Two of these shut round the end of a toy robot's arm and the root of its hand. The hand is then fixed in the block, and the block swivels stiffly on the arm.

Datum: the arm's end face on its axis; positive towards the hand.

- Arm: collar Ø12 from 0 to −2.3, neck Ø8.8 from −2.4 to −7.2, then Ø12 again from −8. It is straight back to −28.
- A rubber ring, 2.5 thick, sits on the neck and should give the friction.
- Hand: a tang 15.6 wide and 4.2 thick from +0.3 to +7.8, with two holes Ø3.0 at +3.4, 3.4 to each side. It joins a disc Ø58 centred at +34, whose 4 mm rim is 4.2 thick and whose web is 2.2.
- 90 N pulls the hand off; 70 N pushes it crosswise at +34.
- Babies chew it; it must never open.
- 240,000 a year.

It must never open, so the halves are cemented, and that means ABS. Both are the same piece: a pin on one side meets a socket on the other when one half is turned over.

The block is a pentagon 26 mm long, from −14 to +12, and 15 thick, or 18 over the low dome on each face. The arm passes the near wall at its full Ø12. A 1.6 mm rib closes round the neck behind the collar. These two seats, almost 10 mm apart, keep the hand from wobbling, and the rib takes the pull on about 48 mm² of collar.

The ring would stand 6.9 mm from the axis. Each half's roof lies at 6.3, so the ring is squeezed from two sides.

Each half's Ø2.75 pin goes through the tang into the other half. Two pins held at both ends see about 4 MPa at 90 N. Crosswise loads pry the seam, so the side walls are 2.2 mm with a lap 1.5 high, which gives the cement a face in shear.

The model, in FreeCAD:

```python
"""Wrist half. Two of these are cemented over the arm's collar and the hand's tang; their faces squeeze the ring on the arm's neck.

The origin is the middle of the block's near face, on the arm's axis, so the arm's end face lies at x = 14; z = 0 is the seam."""

import FreeCAD as App
import Part
from FreeCAD import Vector
from math import cos, radians, sin, sqrt, tan

SIDES = (-1, 1)
WALL = 1.6
DRAFT = 0.6
JOURNAL_PLAY = 0.3
SMALL_RING = 8.5
PIN_L = 3
PIN_PLAY = 0.15
ARM_D = 12
WRIST_R, WRIST_T, WRIST_EDGE, WRIST_DOME_D = 14.4, 15, 1.3, 8
WRIST_FACE, WRIST_WALL, TONGUE_T, TONGUE_H = 1.2, 2.2, 1, 1.5
WRIST_WALL = 2.2
PIVOT_D = SMALL_RING + 0.3
WRIST_RIB_X = 9.9
TAIL_END = 14
WRIST_MID = WRIST_R * cos(radians(36))
HAND_X = 48
HAND_R = 29
HAND_T = 4.2
HAND_WEB = 2.2
HAND_RIM = 4
TANG_X, TANG_Y, TANG_W, TANG_L, TANG_PIN_D = 17.4, 3.4, 15.6, 7.5, 2.8


def post(d, tip, root, at=(0, 0), angle=DRAFT):
    """A round boss or core pin of diameter d at z = tip, which widens toward z = root."""
    length = abs(root - tip)
    return Part.makeCone(d / 2, d / 2 + length * tan(radians(angle)), length, Vector(*at, tip), Vector(0, 0, root - tip))


def bar(d, start, end):
    way = Vector(*end) - Vector(*start)
    return Part.makeCylinder(d / 2, way.Length, Vector(*start), way)


def disc(r, height):
    """A disc about the hand's centre, half of it on each side of the seam."""
    return Part.makeCylinder(r, height, Vector(HAND_X, 0, -height / 2))


def pentagon(inset=0, z=0, by=0):
    """The rounded outline at height z, moved inward by a further distance."""
    r = max(2 - inset, 0.5) - by
    reach = WRIST_R - (inset + by + r) / cos(radians(36))
    arcs = []
    for turn in range(0, 360, 72):
        a = radians(turn)
        centre = Vector(WRIST_MID + reach * cos(a), reach * sin(a), z)
        arcs.append([centre + Vector(r * cos(b), r * sin(b), 0) for b in (a - radians(36), a, a + radians(36))])
    edges = []
    for i, arc in enumerate(arcs):
        edges.append(Part.Arc(*arc).toShape())
        edges.append(Part.LineSegment(arc[2], arcs[(i + 1) % 5][0]).toShape())
    return Part.Wire(edges)


def prism(inset, height, z=0):
    return Part.Face(pentagon(inset, z)).extrude(Vector(0, 0, height))


def tapered(inset, height, taper=1):
    return Part.makeLoft([pentagon(inset), pentagon(inset, height, height * tan(radians(taper)))], True, True)


def wrist_openings():
    """For the arm and its neck, and for the hand's tang, web and rim."""
    play = 0.15
    length, width, height = TANG_L + 2 * play, TANG_W + 2 * play, HAND_T + 0.25
    tang = Part.makeBox(length, width, height, Vector(TAIL_END + 0.3 - play, -width / 2, -height / 2))
    tang = tang.makeFillet(1.5 + play, [e for e in tang.Edges if e.BoundBox.ZLength > height / 2])
    slot = disc(HAND_R + 0.25, HAND_T + 0.25).cut(disc(HAND_R - HAND_RIM - 1, 2 * HAND_T))
    slot = slot.fuse(disc(HAND_R - 1, HAND_WEB + 0.25)).fuse(tang).removeSplitter()
    return [bar(ARM_D + JOURNAL_PLAY, (-1, 0, 0), (WRIST_WALL_IN + 1, 0, 0)),
            bar(PIVOT_D + JOURNAL_PLAY, (WRIST_RIB_X - 1, 0, 0), (TAIL_END - 1, 0, 0)), slot]


def wrist_tongue(rebate=False):
    """The lap along one side of the seam, or its rebate along the other."""
    play = 0.05 * rebate
    height = TONGUE_H + 3 * play
    lap = prism(WRIST_WALL_IN - TONGUE_T - play, height, -height)
    lap = lap.cut(prism(WRIST_WALL_IN + 2 * play, height + 2, -height - 1))
    for x, width in ((-2 * WRIST_R, ARM_D + 1.2 - 4 * play), (TAIL_END, TANG_W + 2 - 4 * play)):
        lap = lap.cut(Part.makeBox(4 * WRIST_R, 2 * WRIST_R + width / 2, 2 * WRIST_R, Vector(x, -2 * WRIST_R, -WRIST_R)))
    return lap.rotated(Vector(0, 0, 0), Vector(1, 0, 0), 180) if rebate else lap


WRIST_WALL_IN = WRIST_WALL
top, dome_r, tang = WRIST_T / 2, 6, HAND_T / 2 + 0.1

# behind the arm's collar and under the tang's heel
ribs = []
for x, width in ((WRIST_RIB_X, WALL), (TAIL_END + 0.6, WRIST_FACE)):
    by = top * tan(radians(DRAFT))
    corners = [(x, 0), (x + width, 0), (x + width + by, top), (x - by, top), (x, 0)]
    outline = Part.makePolygon([Vector(px, -WRIST_R, pz) for px, pz in corners])
    rib = Part.Face(outline).extrude(Vector(0, 2 * WRIST_R, 0))
    ribs.append(rib.common(prism(WRIST_WALL_IN / 2, top - WRIST_FACE / 2)))

part = tapered(0, top)
part = part.makeFillet(WRIST_EDGE, [e for e in part.Edges if e.CenterOfMass.z > top - 0.01])
dome_z = top - sqrt(dome_r ** 2 - (WRIST_DOME_D / 2) ** 2)
part = part.fuse(Part.makeSphere(dome_r, Vector(WRIST_MID, 0, dome_z), Vector(0, 0, 1), 35, 90, 360))
part = part.cut(tapered(WRIST_WALL_IN, top - WRIST_FACE))
part = part.multiFuse(ribs).removeSplitter()
for opening in wrist_openings():
    part = part.cut(opening)

# Pin and socket for the tang
bosses = [post(d, tang, top - 1, (TANG_X, s * TANG_Y)) for s, d in zip(SIDES, (TANG_PIN_D + 3.2, TANG_PIN_D + 0.8))]
pin = post(TANG_PIN_D - 0.05, -HAND_T / 2 - PIN_L, tang, (TANG_X, TANG_Y), 0.3)
pin = pin.makeChamfer(0.3, [e for e in pin.Edges if e.CenterOfMass.z < -HAND_T / 2 - PIN_L + 0.01])
part = part.multiFuse(bosses).fuse(pin).removeSplitter()
part = part.cut(post(TANG_PIN_D + PIN_PLAY / 2, top - WRIST_FACE, 0, (TANG_X, -TANG_Y)))
part = part.fuse(wrist_tongue()).removeSplitter()
part = part.cut(wrist_tongue(rebate=True))

result = part.removeSplitter()
Part.show(result)
```
